- Keeps a 5 mm wire rope from jumping out of the grooves of a hoist drum when it goes slack.
- Drum: the rope lies on a pitch diameter of 160 mm, so its outside runs at 82.5 mm from the drum's axis.
- The drum turns between two fixed plates of aluminium 6061-T6, 76.2 mm apart face to face.
- An M10 bolt of class 12.9 runs through 11 mm holes in both plates, parallel to the drum and 96 mm from its axis. Its head and nut lie on the plates without washers. It also draws the plates together, and they mustn't bow.
- No steady load; now and then a loose turn of rope rubs against it.
- Dry, inside a cover.
- Two to a hoist, 240 a year.

The gap between keeper and rope must stay well under one rope's thickness, or a loose turn climbs through. The bolt stands 96 mm out, so a Ø25 bar reaches in to 83.5 and leaves 1 mm over the rope. A Ø16 bar would leave 5.5 mm, more than the rope itself.

It is a plain tube, turned from 6061 bar. Aluminium is light, cuts fast, and is softer than the rope, so a loose turn marks the keeper first.

The length is 76.2 mm, the same as the gap between the plates. The tube then takes the clamping and the plates stay flat. The bolt gets 25 N m and no more: that clamps with about 12.5 kN, and presses on the plates with under 180 MPa beneath head and nut. Tightened fully, to about 50 kN, it would press with over 500 MPa and sink into the aluminium, which yields at about 275.

The bore is 10.5 on the M10 bolt, and the plates' holes are 11. Together they let the bar shift by 0.25 + 0.5 = 0.75 mm, three quarters of the gap to the rope. So the bar is pushed away from the drum while the bolt is tightened; the gap is then 1.75 mm at most, still well under the rope's 5. All four edges are broken by 0.5 mm.

CAD program (OpenSCAD, mm):

```openscad
// Drum keeper.

$fn = 96;

close_10 = 10.5;
jib_w = 76.2;
keeper_d = 25;
bay = jib_w / 2;
edge = 0.5;

// A rectangle from corner to corner, with every corner broken by c.
module chamfered(low, high, c) {
    polygon([
        [low.x + c, low.y],
        [high.x - c, low.y],
        [high.x, low.y + c],
        [high.x, high.y - c],
        [high.x - c, high.y],
        [low.x + c, high.y],
        [low.x, high.y - c],
        [low.x, low.y + c]
    ]);
}

module ring(bore, outside, foot, top, edge = 0.5) {
    rotate_extrude()
        chamfered([bore / 2, foot], [outside / 2, top], edge);
}

ring(close_10, keeper_d, -bay, bay, edge);
```
